- Job: takes the foot of the coil spring that presses a robot's drive wheel to the floor, and passes its force into the swinging wheel carrier.
- Datum: the spring's axis, at the height of its foot.
- Spring: 28 mm outside, 22.4 mm inside; 122 N at rest, about 150 N at full lift.
- Carrier: a 30 mm square steel tube lies across, with its underside at datum height, from 16 to 46 mm behind the axis. Two 8 mm steel links stand either side, inner faces 31.5 mm apart and centred on the axis.
- A fixed 12 mm rod runs down the axis. It carries 20 mm rubber rings above and below, which must meet this part to end the travel. A hard bump brings about 1,000 N.
- The carrier swings ±3° about a pivot 112 mm behind and 20 mm below.
- Indoor floor dirt; 40 a year.

The part has to carry the spring ahead of the tube, let the rod through and still catch the rings. A flat plate does all three, so it is laser-cut from 5 mm S235 and welded under the tube.

Its width is 31.5 mm, the full gap between the links, so it ties them together and leaves 1.75 mm beside the spring. It is 60 mm long and ends 2 mm short of the tube's rear face.

The hole is 16 mm. That gives the rod 2 mm a side, enough for the roughly 1 mm that the seat shifts as it swings, while a 20 mm ring still finds a rim to land on.

On a hard bump, 1,000 N acts 16 mm ahead of the tube. The section of 31.5 x 5²/6 = 131 mm³ then sees 122 MPa, about half the steel's yield, even without help from the links.

CAD program (FreeCAD, mm):

```python
"""Spring seat. Lies under the cradle's tube and ties its two links together; z is the spring's axis, and z = 0 the plate's underside, 5 mm below the spring's foot."""

import FreeCAD as App
import Part
from FreeCAD import Vector

ARM_T = 8
CROSS_TUBE = 30
CROSS_Y = 114
SEAT_L = 60
PIVOT_AXLE_L = 100
LINK_BUSH, THRUST_WASHER = (17, 23, 1), (28, 1)  # wrapped bush ISO 3547: its seat and its flange; axial washer AS 1528
LINK_XS = (THRUST_WASHER[1] / 2 + LINK_BUSH[2], PIVOT_AXLE_L / 2 - LINK_BUSH[2] - ARM_T)  # from the robot's middle to the nearer face of each of a cradle's links
SEAT_PLATE = (LINK_XS[1] - LINK_XS[0] - ARM_T, SEAT_L)
COIL_Y = 83
GUIDE_HOLE = 16
RIB_T = 5


def holes(plate, points, d):
    """Round holes in the plate at hand."""
    for x, y in points:
        plate = plate.cut(Part.makeCylinder(d / 2, RIB_T, Vector(x, y, 0)))
    return plate


width, length = SEAT_PLATE
seat = Part.makeBox(width, length, RIB_T, Vector(-width / 2, CROSS_Y + CROSS_TUBE / 2 - length - 2 - COIL_Y, 0))
seat = seat.makeFillet(5, [e for e in seat.Edges if e.BoundBox.ZLength > RIB_T / 2])
seat = holes(seat, [(0, 0)], GUIDE_HOLE)

result = seat
Part.show(result)
```
